Join a drone's leg to its skid. The axes cross squarely at the origin: x points outward, y along the skid, z up the leg. The skid is a 16 mm tube, glued in; its 28 mm end caps touch the ground. The leg is a 25 mm tube ending at z = 12, with notches 4.1 wide and 10 deep in its x sides to stop it turning. It must come out by hand, without tools.

A hard landing puts 216 N on the skid 236 mm from the leg, or 51 N m. A folded arm comes to rest here: its flat motor cover, 70.6 mm across, is centred at x = 23.1, z = 71 and leans outward 6 degrees going up. A glued rubber foot, 10 mm across and 3 high, must meet it at x = 20.4, z = 45. We need 60 a year.

The landing moment sets the walls. A 52 mm deep socket, 34 mm outside and 25.2 inside, has a section modulus of 2,690 mm³, so 51 N m gives 19 MPa in the full ring, and an estimated 37 at a gusset's corner, still to be tested. PA12 bears about 48. Gussets 8 mm thick spread the load into a 76 mm skid sleeve, whose 25 mm outside stays off the ground.

Printing suits a shape with crossing bores, ribs and pockets. It can't hold a tube's fit, though, so both bores are finished afterwards.

A 4 mm cross pin at z = 19 fills the leg's notches and keeps the skid in line. It lies along x, near the neutral axis for the fore-and-aft moment. Above it a 2 mm slit lets two ears grip the tube. One ear has a hexagon for the screw's head, the other a boss for a hand lever.

I turn this clamp 35 degrees round the leg. A 14 mm lever then sweeps over the skid and reaches only x = 16, out of the folded arm's way. The rubber foot sits in a recess 0.8 mm deep on its own boss.

The model, in OpenSCAD:

```openscad
// Tee.

$fn = 96;
eps = 0.01;

LEAD_IN = 0.5;
CLEAR = 3.4;  // M3
NUT_AF = 5.5;  // ISO 4032 M3
KEY_D = 4;
KEY_IN = 7;
LUG_R = 4.5;
LUG_OFF = 7;
// a sintered socket is bored so much over its tube, and its slit is so wide that it never shuts first
TUBE_PLAY = 0.2;
CLAMP_GAP = 2;
HUB_FLOOR = 484;
HINGE_R = 158;
HINGE_Z = HUB_FLOOR + 9;
ARM_RISE = 5;
SIDE_ARM_FOLD = 81;
AXIS_UP = 24;
ARM_REACH = 419;
SINK_LOW = -15;
LEG_X = 112;
LEG_Z = HUB_FLOOR - 34;
LEG_SPLAY = 20;
LEG_D = 25;
SKID_D = 16;
SKID_CAP_R = 14;
LEG_LEN = (LEG_Z - SKID_CAP_R) / cos(LEG_SPLAY);
TEE_FLOOR = 12;
TEE_TOP = 64;
TEE_R = 17;
TEE_SLEEVE_R = 12.5;
TEE_SLEEVE_LEN = 76;
TEE_SLIT = 36;  // foot of the slit
TEE_CLAMP = 56;  // screw
TEE_EAR = [19, 16];  // ears across and high
TEE_SEAT = 6;  // seat of the screw's nut
TEE_LEVER = 18.5;  // seat of the lever
TEE_TURN = 35;  // the clamp is turned so far round the leg that its lever stands over the skid, out of the way of a folded side arm at any setting
TEE_GUSSET_T = 8;
TEE_GUSSET_LEN = 60;
TEE_GUSSET_Z = 24;
BUMPER_D = 10;
BUMPER_H = 3;
BUMPER_X = 26;
// its seat on the tee
BUMPER_BOSS = 14;
BUMPER_RECESS = 0.8;
BUMPER_PLAY = 0.4;

// A bore down from the origin along +z, with a lead-in chamfer at its mouth.
module seat(d, depth, lead = LEAD_IN) {
    rotate_extrude()
        polygon([
            [0, -eps], [d / 2 + lead + eps, -eps], [d / 2, lead],
            [d / 2, depth], [0, depth]
        ]);
}

// The clamp screw's place: x away from the leg, y up, z along the screw.
module at_ears() {
    rotate([0, 0, TEE_TURN])
        translate([0, LEG_D / 2 + LUG_OFF, TEE_CLAMP])
            rotate([90, 0, 90])
                children();
}

// A side arm's hinge, from the tee.
module at_folded_arm() {
    translate([0, 0, LEG_LEN])
        rotate([0, LEG_SPLAY, 0])
            translate([HINGE_R - LEG_X, 0, HINGE_Z - LEG_Z])
                rotate([0, SIDE_ARM_FOLD - ARM_RISE, 0])
                    children();
}

// The mouth of the bumper's seat, with z into the tee; it faces the heat sink.
module at_bumper() {
    at_folded_arm()
        translate([ARM_REACH + BUMPER_X, 0, AXIS_UP + SINK_LOW - BUMPER_H + BUMPER_RECESS])
            rotate([180, 0, 0])
                children();
}

module sleeve() {
    rotate([90, 0, 0])
        hull() {
            cylinder(r = TEE_SLEEVE_R - 1, h = TEE_SLEEVE_LEN, center = true);
            cylinder(r = TEE_SLEEVE_R, h = TEE_SLEEVE_LEN - 2, center = true);
        }
}

module socket() {
    rotate_extrude()
        polygon([
            [0, -6], [TEE_SLEEVE_R - 2, -6], [TEE_R, TEE_FLOOR - 2],
            [TEE_R, TEE_TOP - 1], [TEE_R - 1, TEE_TOP], [0, TEE_TOP]
        ]);
}

module gusset() {
    foot = [TEE_GUSSET_LEN / 2, TEE_SLEEVE_R - 2];
    head = [TEE_R - 2, TEE_GUSSET_Z];
    rotate([90, 0, 90])
        linear_extrude(TEE_GUSSET_T, center = true)
            polygon([foot, head, [-head[0], head[1]], [-foot[0], foot[1]]]);
}

module ears() {
    at_ears() {
        translate([-5, 0, 0])
            linear_extrude(TEE_EAR[0], center = true)
                offset(r = 4)
                    square([20 - 8, TEE_EAR[1] - 8], center = true);
        cylinder(r = LUG_R, h = TEE_LEVER);
    }
}

module screw_and_nut() {
    at_ears() {
        translate([0, 0, -TEE_R])
            cylinder(d = CLEAR, h = TEE_R + TEE_LEVER + eps);
        translate([0, 0, -TEE_SEAT - TEE_R])
            cylinder(r = (NUT_AF / 2 + 0.1) / cos(30), h = TEE_R, $fn = 6);
    }
}

// the slit ends in a round
module slit() {
    rotate([0, 0, TEE_TURN])
        translate([0, 2 * TEE_R, 0])
            rotate([90, 0, 0])
                linear_extrude(2 * TEE_R)
                    hull()
                        for (z = [TEE_SLIT + CLAMP_GAP / 2, 2 * TEE_TOP - TEE_SLIT - CLAMP_GAP / 2])
                            translate([0, z])
                                circle(d = CLAMP_GAP);
}

difference() {
    union() {
        sleeve();
        socket();
        gusset();
        ears();
        at_bumper()
            cylinder(d = BUMPER_BOSS, h = TEE_R - LEG_D / 2);
    }

    screw_and_nut();

    at_bumper()
        seat(BUMPER_D + BUMPER_PLAY, BUMPER_RECESS, 0.3);

    // skid
    translate([0, -TEE_SLEEVE_LEN / 2, 0])
        rotate([-90, 0, 0])
            seat(SKID_D + TUBE_PLAY, TEE_SLEEVE_LEN + eps);

    // leg
    translate([0, 0, TEE_TOP])
        rotate([180, 0, 0])
            seat(LEG_D + TUBE_PLAY, TEE_TOP - TEE_FLOOR);

    slit();

    // key
    translate([0, 0, TEE_FLOOR + KEY_IN])
        rotate([0, 90, 0])
            cylinder(d = KEY_D + 0.1, h = 2 * (TEE_R + eps), center = true);
}
```
